A small 3 V motor in a walking toy needs its first gear, which must drive a moulded crown gear at 3:1.

Measure from the motor's front face, down along its shaft.

- Shaft: 2 mm, knurled, ending at 7.3 mm.
- Crown gear: 24 teeth, module 0.5. Its axis crosses the shaft's at right angles at 12 mm. The teeth lie between radii of 5.8 and 6.95 from that axis. They stand on a face 2.8 mm to one side of the shaft's axis and end at 1.7.
- A smaller gear on the crown's axis has a tip radius of 3.1 and passes under the shaft's end. Stay clear of it.

The motor runs at 7,500 rpm with 0.6 mN m, and stalls at 2 mN m. The gear must stay on without glue, and run quietly in grease. Plan for 100,000 a year.

A ratio of 3:1 to 24 teeth means 8 teeth, on a pitch circle of only 4 mm. The problem is to fit a 2 mm shaft inside that.

I shift the teeth outward by 0.3 modules. This reduces the undercut, and raises the root circle from 2.75 to 3.05 mm, so 0.54 mm of wall is left round the bore under the flat roots, and 0.24 at the edge of the mouth's chamfer. The tips reach 2.6 mm from the axis, 0.2 short of the crown's face.

The material is acetal, injection moulded: it runs quietly, and it stretches over a bore 0.08 mm under the shaft's size. That is a 4 percent strain, which will relax, so the knurl has to carry the torque later. At stall a tooth sees 2 mN m / 2 mm = 1 N.

The gear is 4.5 mm long with a closed end of 0.9. The shaft stops on that floor, which sets the gear's place and takes the gate. Its end lies at 8.2 mm, 0.7 clear of the small gear.

The part in CadQuery (millimetres):

```python
"""Motor pinion. Along z, from its closed end, which lies 8.2 mm from the motor's front face; z points back toward the motor."""

import math
import cadquery as cq

GRIP = 0.08  # interference of press fits
PIN_D = 2
LEAD_IN = 0.3  # chamfer of bores and shaft ends
MODULE = 0.5
SHIFT = 0.3
BACKLASH = 0.06
ADDENDUM = {SHIFT: 0.9, -SHIFT: 1.1}  # of pinions and wheels, in modules
PINION_TEETH = 8
PINION_LONG, PINION_FLOOR = 4.5, 0.9


def tan(angle):
    return math.tan(math.radians(angle))


def polar(r, angle):
    return r * math.cos(math.radians(angle)), r * math.sin(math.radians(angle))


def gear(teeth, shift):
    """Involute teeth of 20 degrees, the first one along x."""
    pitch = MODULE * teeth / 2
    base = pitch * math.cos(math.radians(20))
    tip = pitch + MODULE * (ADDENDUM[shift] + shift)
    root = pitch - MODULE * (1.25 - shift)
    start = max(base, root + 0.1)
    middle = (start + tip) / 2

    def involute(r):
        return math.tan(math.acos(base / r)) - math.acos(base / r)

    def half_tooth(r):
        thickness = MODULE * (math.pi / 2 + 2 * shift * tan(20)) - BACKLASH
        return math.degrees(thickness / (2 * pitch) + involute(pitch) - involute(max(r, base)))

    def at(r, side, k):
        return polar(r, 360 / teeth * k + side * half_tooth(r))

    profile = cq.Workplane("XY").moveTo(*at(root, 1, -1))
    for k in range(teeth):
        profile = (
            profile.lineTo(*at(root, -1, k))
            .lineTo(*at(start, -1, k))
            .threePointArc(at(middle, -1, k), at(tip, -1, k))
            .lineTo(*at(tip, 1, k))
            .threePointArc(at(middle, 1, k), at(start, 1, k))
            .lineTo(*at(root, 1, k))
        )
    return profile.close()


pinion = (
    gear(PINION_TEETH, SHIFT)
    .extrude(PINION_LONG)
    .faces(">Z")
    .workplane(origin=(0, 0, PINION_LONG))
    .hole(PIN_D - GRIP, PINION_LONG - PINION_FLOOR)  # the shaft stops on its floor
    .faces(">Z")
    .edges(cq.selectors.NearestToPointSelector((0, 0, PINION_LONG)))
    .chamfer(LEAD_IN)
)

result = pinion
```
